- Closes the rear end of a soil screw's casing and carries the shaft's first bearing and its seal.
- Casing flange: 760 mm outside, 630 mm bore, 24 M20 threads on a 710 mm circle; bolts come from the rear.
- A bearing housing tube of 632 mm outside diameter is welded to the rear face.
- Bearing unit on the rear face: pilot 200 mm diameter and 8 mm long, four M20 bolts on a 290 mm circle, 20 mm of each beyond the unit.
- Shaft seal: 200 mm outside, 15 mm wide, directly in front of the pilot.
- Loads: soil at 3 bar in front; the screw pulls forward with up to 125 kN and, when it turns back, pushes rearward as hard.
- Needed: 4 a year.

Seal and pilot share the 200 mm diameter, so one straight bore takes both and keeps them in line. Together they need 23 mm of length. The seal is pressed in from the rear and is 0.3 mm wider than the bore, so a sharp edge would shave its rubber. The bore therefore opens with a lead-in 1.5 mm long at about 20 degrees, 201.1 mm wide at its mouth; 6.5 mm of the pilot's length still centre the unit. The disc is 40 mm thick, flame-cut from S355, 760 mm outside like its flange, with 24 clearance holes of 22 mm.

Bearing threads that broke through would let soil and water out, so they are blind: 24 mm of thread, and the drill's point ends about 3 mm short of the front face.

As a plate held at radius 315, the disc bends to about 48 MPa under the screw's pull, and the bore can double that. It stays below half of yield, and soil pressure acts the other way. When the screw turns back, its push and the soil pressure add up: held by its bolts at radius 355, the disc bends to about 54 + 28 = 82 MPa, and to some 180 MPa at the bore. That is still below the 225 MPa at which 40 mm plate of mild steel yields, but well above half of it, and a margin of 1.25 is too thin. So I cut the disc from S355, which yields at 345 MPa in this thickness and makes the margin 1.9. With the soil's 9 kN on shaft and seal, each bearing bolt then holds about 34 kN, which an M20 bears easily. Welding the housing distorts the disc, so I bore it afterwards.

CAD program (FreeCAD, mm):

```python
"""End wall, flame-cut from structural steel S355."""

import math
import FreeCAD as App
import Part
from FreeCAD import Vector

POINT = 0.6
CLEAR = {3: 3.4, 5: 5.5, 12: 13.5, 16: 17.5, 20: 22, 24: 26, 30: 33}  # clearance holes
CASING_FLANGE_D, CASING_FLANGE_T, CASING_PCD, FLANGE_BOLTS = 760, 40, 710, 24
UNIT_PCD = 290
UNIT_TAP = 24
LIP_OD = 200
BORE_LEAD = (0.55, 1.5)  # the seal's rubber enters over it: so deep and so long, about 20 degrees


def polar(r, angle):
    return r * math.cos(math.radians(angle)), r * math.sin(math.radians(angle))


def spaced(count, first=0.0):
    return [first + 360 * k / count for k in range(count)]


def circle_of(r, count, first=0.5):
    """Points on a circle; the first lies that share of a step from x."""
    return [polar(r, a) for a in spaced(count, first * 360 / count)]


def turned(profile):
    """A body of revolution about z from (radius, length) points."""
    points = [Vector(r, 0, z) for r, z in profile]
    face = Part.Face(Part.makePolygon(points + points[:1]))
    return face.revolve(Vector(0, 0, 0), Vector(0, 0, 1), 360)


def pipe(d, bore, length):
    body = Part.makeCylinder(d / 2, length)
    if bore:
        body = body.cut(Part.makeCylinder(bore / 2, length + 2, Vector(0, 0, -1)))
    return body


def blind_thread(d, depth, pitch=2.5):
    """A tapped hole down from z = 0, with its deeper core hole and the drill's point."""
    core, floor = (d - pitch) / 2, -depth - 8
    return turned([(0, 0), (d / 2, 0), (d / 2, -depth), (core, -depth), (core, floor), (0, floor - POINT * core)])


def flange(d, bore, thickness, pcd, hole):
    drills = [Part.makeCylinder(hole / 2, thickness + 2, Vector(x, y, -1))
              for x, y in circle_of(pcd / 2, FLANGE_BOLTS)]
    return pipe(d, bore, thickness).cut(drills)


wall = flange(CASING_FLANGE_D, LIP_OD, CASING_FLANGE_T, CASING_PCD, CLEAR[20])
thread = blind_thread(20, UNIT_TAP)
wall = wall.cut([thread.translated(Vector(x, y, CASING_FLANGE_T)) for x, y in circle_of(UNIT_PCD / 2, 4)])
r, (deep, long) = LIP_OD / 2, BORE_LEAD
start = CASING_FLANGE_T - 2 * long  # the cone begins inside the bore and meets its wall halfway
wall = wall.cut(Part.makeCone(r - deep, r + deep, 2 * long, Vector(0, 0, start)))

result = wall
Part.show(result)
```
